- Joins a customer's servo to a turntable's input, in line with its shaft. It must come off without disturbing the bearing carrier behind it.
- Datum: input axis; z = 0 on the turntable's mounting face, the motor toward minus.
- Motor, 40 mm square: face at z -33, 30 mm pilot, four M4 on a 46 mm circle at 45°.
- Housing boss: 42 mm wide, face at z -12, four M3 threads at radius 18.25, from 15°.
- Carrier: round spigot of 29.98 mm, z -17.5 to -14.5, true to the shaft. Behind it a 30.4 mm neck and four ears, 9.3 wide, out to radius 21.2 about a point 0.4 mm toward +x, from 48°. They turn 6° either way; their screw heads reach z -17.
- A clamp screw on the shaft, at z -23 and about 9 mm off the axis, needs a 2.5 mm key from the side.
- Low weight counts. 1,200 a year.

Motor and shaft must share one axis, so a single 30 mm bore takes the motor's pilot at one end and the carrier's spigot at the other. Cut in one go, it has no step to add error. The block is 6061-T6 for its weight, milled, and black anodised.

It is 42 mm square to match the boss and 21 mm deep. At the housing end the bore opens to 31 mm, with four pockets 14 mm wide round the ears. They clear ears and screw heads through the full 6° each way, so the flange seats on the boss alone and can be changed freely.

Its own four M3 screws go in from the motor side. Their heads seat 6.5 mm below the motor's face. The M4 threads are 9 mm deep.

Two M6 holes in opposite sides, 10 mm off the axis at z -23, let the key in. Their threads take set screws as plugs.

The part in build123d (millimetres):

```python
"""Motor flange."""

import math
from build123d import *

EDGE, FINE_EDGE = 0.3, 0.15  # broken edges, and the mouths of holes
LEAD_IN = 0.5  # chamfer of the block's outer edge at the motor's face
ROOT_R = 0.6  # for corners listed in half_section's rounds; this part has none
TAP_DRILL = {2.5: 2.05, 3: 2.5, 4: 3.3, 6: 5}
CLEARANCE = {2.5: 2.9, 3: 3.4}
CBORE_D = 5.8  # for an M3 cap screw
CORNER_R = 3
BLOCK = 42
BOSS_Z = -12
MOTOR_Z = -33
MOTOR_PILOT_D = 30
MOTOR_BOLT_R = 23
MOTOR_MOUTH_D = 4.8
MOTOR_THREAD, MOTOR_DRILLED = 9, 11.5
FLANGE_SCREW_R, FLANGE_SCREW_ANGLE, FLANGE_SCREW_Z = 18.25, 15, -26.5
ACCESS_X, ACCESS_Z, ACCESS_THREAD = 10, -23, 7.5  # two M6 holes to the clamp screw on the shaft
NECK_ROOM_D, EAR_ROOM_W, EAR_ROOM_R, EAR_ROOM_PLAY = 31, 14, 3.1, 0.35  # room for the carrier through all its setting
REAR_BEARING_Z = -17
ECCENTRIC = 0.4
CARRIER_Z0 = REAR_BEARING_Z - 0.5
LOCK_R = 18.5
LOCK_ANGLE = 48
EAR_T = 2.5
EAR_R = 2.7
EAR_Z = BOSS_Z - EAR_T


def polar(r, angles, centre=(0, 0)):
    return [(centre[0] + r * math.cos(math.radians(a)), centre[1] + r * math.sin(math.radians(a))) for a in angles]


def evenly(count, start=0):
    return [start + 360 * k / count for k in range(count)]


FLANGE_HOLE_AT = polar(FLANGE_SCREW_R, evenly(4, FLANGE_SCREW_ANGLE))
MOTOR_BOLT_AT = polar(MOTOR_BOLT_R, evenly(4, 45))


def from_below(z):
    """A face at height z that looks toward the motor."""
    return Location((0, 0, z), (180, 0, 0))


def below(points, z):
    return [Pos(x, y) * from_below(z) for x, y in points]


def half_section(*corners, rounds=()):
    """The section of a turned piece, from corners (radius, height) or (radius, height, chamfer); those in rounds get a root radius."""
    with BuildSketch(Plane.XZ) as section:
        Polygon(*[c[:2] for c in corners], align=None)
        for r, z, size in (c for c in corners if len(c) == 3):
            chamfer(section.vertices().sort_by_distance((r, z, 0))[0], size)
        for r, z in rounds:
            fillet(section.vertices().sort_by_distance((r, z, 0))[0], ROOT_R)
    return section.sketch


def ears(width, corner_r, play=0):
    """The carrier's four ears, or the room for them."""
    with BuildSketch() as lugs:
        with Locations((ECCENTRIC, 0)), PolarLocations(0, 4, LOCK_ANGLE):
            RectangleRounded(LOCK_R + EAR_R + play, width, corner_r, align=(Align.MIN, Align.CENTER))
    return lugs.sketch


def access_holes():
    return [Rot(0, 0, angle) * Pos(ACCESS_X, BLOCK / 2, ACCESS_Z) * Rot(-90, 0, 0) for angle in evenly(2)]


with BuildPart() as flange:
    with BuildSketch(Plane.XY.offset(MOTOR_Z)):
        RectangleRounded(BLOCK, BLOCK, CORNER_R)
    extrude(amount=BOSS_Z - MOTOR_Z)
    chamfer(flange.edges().group_by(Axis.Z)[0], LEAD_IN)
    chamfer(flange.edges().group_by(Axis.Z)[-1], EDGE)

    # One bore centres the motor and sits on the carrier's spigot; the flange clears the carrier's ears and screws, and seats on the boss
    revolve(half_section(
        (0, MOTOR_Z), (MOTOR_PILOT_D / 2 + EDGE, MOTOR_Z), (MOTOR_PILOT_D / 2, MOTOR_Z + EDGE), (MOTOR_PILOT_D / 2, EAR_Z - 2 * EDGE),
        (MOTOR_PILOT_D / 2 + EDGE, EAR_Z - EDGE), (NECK_ROOM_D / 2, EAR_Z - EDGE), (NECK_ROOM_D / 2, BOSS_Z), (0, BOSS_Z)), Axis.Z, mode=Mode.SUBTRACT)
    with BuildSketch(Plane.XY.offset(CARRIER_Z0)):
        add(ears(EAR_ROOM_W, EAR_ROOM_R, EAR_ROOM_PLAY))
    extrude(amount=BOSS_Z - CARRIER_Z0, mode=Mode.SUBTRACT)

    with Locations(below(MOTOR_BOLT_AT, MOTOR_Z)):
        CounterSinkHole(4 / 2, MOTOR_MOUTH_D / 2, MOTOR_THREAD, 90)
        Hole(TAP_DRILL[4] / 2, MOTOR_DRILLED)
    with Locations(below(FLANGE_HOLE_AT, MOTOR_Z)):
        CounterSinkHole(CBORE_D / 2, CBORE_D / 2 + EDGE, FLANGE_SCREW_Z - MOTOR_Z, 90)
        Hole(CLEARANCE[3] / 2, BOSS_Z - MOTOR_Z)
    with Locations(access_holes()):
        CounterSinkHole(6 / 2, 6 / 2 + FINE_EDGE, ACCESS_THREAD, 90)
        Hole(TAP_DRILL[6] / 2, BLOCK / 2)

result = flange.part
```
